A mower's control board sits on a steel shelf under the body's rear cover. It needs a cover against dust, drips and dropped tools.

- Datum: the shelf's top, at the middle of the board.
- Board: 200 × 110 mm, its upper face 10 mm above the shelf. Keep 35 mm free above it for relays and plugs.
- The leads of eleven plugs leave side by side toward the front, about 14 mm above the shelf. A rubber comb, 5 mm thick and 44 mm high, is pushed down over them and glued to the cover's front.
- Motor drivers stand 140 mm to the left and right of the middle.
- A bus bar stands behind the board; its base begins 71 mm from the middle.
- A radio receiver goes on top, with two 4.8 × 13 mm tapping screws, 76 mm apart, through a flange 4 mm thick.
- The cover takes 4.8 mm tapping screws into the shelf and must come off with the leads in place.
- 300 a year.

Since the leads must stay in place, the cover has to lift straight up, and its front wall cannot reach the shelf. I stop that wall 26 mm above it. The 44 mm comb fills the opening and overlaps the wall by 18 mm for the glue.

It is one piece of 1.5 mm DC01, laser-cut and folded, which needs no tool at 300 a year. At 55 mm high it leaves 43.5 mm above the board. Inside it has 7 mm beside the board and 12 mm at front and rear. Its rear wall stands 2 mm from the bus bar.

The two side walls end in feet folded outward, with four 5.5 mm holes for the tapping screws, where a screwdriver reaches from above. The feet end 130 mm from the middle, 10 mm short of the motor drivers. Two 3.8 mm holes in the roof take the receiver's screws directly. At 13 mm long these end 7.5 mm under the roof, and that sets the cover's height: at 52 mm they would leave only 33 mm above the board, 2 mm less than the relays and plugs need. At 55 mm they leave 36 mm. The folded corners stay open, which is acceptable inside the body.

The part in build123d (millimetres):

```python
"""Board cover. Its front wall stops short, and the leads pass under it through the seal."""

import math
from build123d import *

SKIN = 1.52
TAPPING_PILOT = 3.8
TAPPING_CLEAR = 5.5
COVER_HALF, COVER_L, COVER_H, COVER_SCREWS = 108, 136, 55, [(x, y) for x in (121, -121) for y in (-45, 45)]
COVER_GAP = 26
RECEIVER_SCREWS = (-38, 38)  # 13 mm long; COVER_H keeps their tips 36 mm above the board
UP = (0, 0, 1)
REAR = (0, 1, 0)


def at(x, y, z, way=UP, turn=0):
    """A place whose z points along way."""
    return Location(Plane((x, y, z), x_dir=REAR if way[0] else (1, 0, 0), z_dir=way)) * Rot(0, 0, turn)


def outline(corners):
    """A face through corners (x, y) or (x, y, radius)."""
    if sum(a[0] * b[1] - a[1] * b[0] for a, b in zip(corners, corners[1:] + corners[:1])) < 0:
        corners = corners[::-1]
    arcs, ends = [], []
    for before, corner, after in zip(corners[-1:] + corners[:-1], corners, corners[1:] + corners[:1]):
        point, radius = Vector(corner[:2]), sum(corner[2:])
        a, b = (Vector(before[:2]) - point).normalized(), (Vector(after[:2]) - point).normalized()
        half = math.radians(a.get_angle(b)) / 2
        ends.append([point + way * (radius / math.tan(half)) for way in (a, b)])
        crown = point + (a + b).normalized() * (radius / math.sin(half) - radius) if radius else None
        arcs.append([Edge.make_three_point_arc(ends[-1][0], crown, ends[-1][1])] if radius else [])
    return Face(Wire([e for arc, one, two in zip(arcs, ends, ends[1:] + ends[:1]) for e in (*arc, Edge.make_line(one[1], two[0]))]))


def band(points, t):
    """The section of sheet t thick, folded along a middle line with an inside radius of t."""
    ways = [(Vector(b) - Vector(a)).normalized() for a, b in zip(points, points[1:])]
    left, right = [], []
    for point, a, b in zip(points, ways[:1] + ways, ways + ways[-1:]):
        shift, turn = Vector(0, 0, 1).cross(a + b) * (t / 2 / (1 + a.dot(b))), a.cross(b).Z
        for side, corners in ((1, left), (-1, right)):
            p = Vector(point) + shift * side
            corners.append((p.X, p.Y, 0 if abs(turn) < 1e-6 else t if turn * side > 0 else 2 * t))
    return outline(left + right[::-1])


def mirrored(half):
    """Corners on one side of the y axis, followed by their mirror images."""
    return half + [(-p[0], *p[1:]) for p in half[::-1]]


def through(points, d, way=UP):
    """Round holes through the part that is open."""
    with Locations(*[at(*p, way) for p in points]):
        Hole(d / 2)


def hat_box(half, length, h, foot, t, front_gap=1):
    """A folded cover, h high, on two feet that lie on z = 0."""
    top = h - t / 2
    with BuildPart() as cover:
        extrude(Plane.XZ * band(mirrored([(half + foot, t / 2), (half, t / 2), (half, top)]), t), length / 2 - 2 * t, both=True)
        extrude(Plane.YZ * band([(-length / 2, front_gap), (-length / 2, top), (length / 2, top), (length / 2, 1)], t), half - 2 * t, both=True)
    return cover.part


with BuildPart() as cover:
    add(hat_box(COVER_HALF, COVER_L, COVER_H, 22, SKIN, COVER_GAP))
    through([(x, y, 0) for x, y in COVER_SCREWS], TAPPING_CLEAR)
    through([(x, 0, 0) for x in RECEIVER_SCREWS], TAPPING_PILOT)

result = cover.part
```
